The spring side of an air cylinder breathes dusty workshop air through its rear port, and this part holds the filter there. The port has a shoulder round an 8 mm hole; above it the hole is 11.8 mm wide up to 2.1 mm, then threaded G1/4 up to the outer face at 10.1 mm, which the part may not pass. The filter is a sintered bronze disc, 8.09 mm across and 3.5 mm thick. Up to 2 litres a second go through, with as much as 1.5 bar behind the disc. A repair shop must be able to remove the part with a common hand tool. Quantity: 10,000 a year.

It is a threaded plug with a stepped bore, turned from C360 brass. The driving slot is milled.

The body is 10 mm long, so it ends 0.1 mm under the outer face. An 11.2 mm nose, 2.5 mm long, passes the unthreaded part of the port and seats on the shoulder. The plug is therefore tightened against a firm stop, not against the end of its thread.

The filter is pressed into an 8 mm seat with 0.09 mm of interference. The pressure behind it pushes with only 0.15 × 51 = 8 N. Below the seat a 6 mm bore, 28 mm², carries the air and leaves a step for the disc to rest on.

A slot 1.8 mm wide and 1.3 mm deep takes a flat screwdriver with a 1.6 × 10 mm blade. The blade must be wider than the 8 mm seat to catch the brass on both sides; a standard 1 mm blade is only 5.5 mm wide, and a 10 mm one is 1.6 mm thick, 0.6 mm too thick for a 1 mm slot. In the 1.8 mm slot it has 0.2 mm of play, catches 1 mm of brass on each side and still passes inside the port's thread, which is 11.4 mm across its crests. The disc lies 0.1 mm below the slot's floor, so the blade can reach across it without touching it.

CAD program (CadQuery, mm):

```python
"""Breather. A flat screwdriver, across the filter, turns it down until its nose seats on the port's shoulder."""

import cadquery as cq

PORT_THREAD = 13.16
LEAD = 0.3  # chamfer on the nose's outer edge
SPOTFACE_LEVEL = 31.8
VENT_FLOOR = 21.7
DRIVE_SLOT = 1.8  # for a 1.6 x 10 blade, which reaches past the filter's seat
DRIVE_SLOT_DEPTH = 1.3
BREATHER_FACE_D, BREATHER_LEVEL = 11.2, SPOTFACE_LEVEL - 0.1
BREATHER_LEN, BREATHER_NOSE_LEN, BREATHER_BORE = BREATHER_LEVEL - VENT_FLOOR, 2.5, 6
FILTER_SEAT_D, FILTER_LEN = 8, 3.5
FILTER_SEAT_DEPTH = DRIVE_SLOT_DEPTH + 0.1 + FILTER_LEN  # the filter lies under the screwdriver's blade
BREATHER_NOSE = [(BREATHER_FACE_D / 2 - LEAD, 0), (BREATHER_FACE_D / 2, LEAD), (BREATHER_FACE_D / 2, BREATHER_NOSE_LEN), (PORT_THREAD / 2, BREATHER_NOSE_LEN + 1)]
BREATHER_TOP = [(BREATHER_FACE_D / 2, BREATHER_LEN), (PORT_THREAD / 2, BREATHER_LEN - 1)]
BREATHER_INSIDE = [(FILTER_SEAT_D / 2 + 0.3, BREATHER_LEN), (FILTER_SEAT_D / 2, BREATHER_LEN - 0.3), (FILTER_SEAT_D / 2, BREATHER_LEN - FILTER_SEAT_DEPTH), (BREATHER_BORE / 2, BREATHER_LEN - FILTER_SEAT_DEPTH)]

breather = (
    cq.Workplane("XZ")
    .polyline([(BREATHER_BORE / 2, 0), *BREATHER_NOSE, *reversed(BREATHER_TOP), *BREATHER_INSIDE])
    .close()
    .revolve(360, (0, 0, 0), (0, 1, 0))
)
drive_slot = cq.Workplane("XY", origin=(0, 0, BREATHER_LEN)).box(2 * PORT_THREAD, DRIVE_SLOT, 2 * DRIVE_SLOT_DEPTH)

result = breather.cut(drive_slot)
```
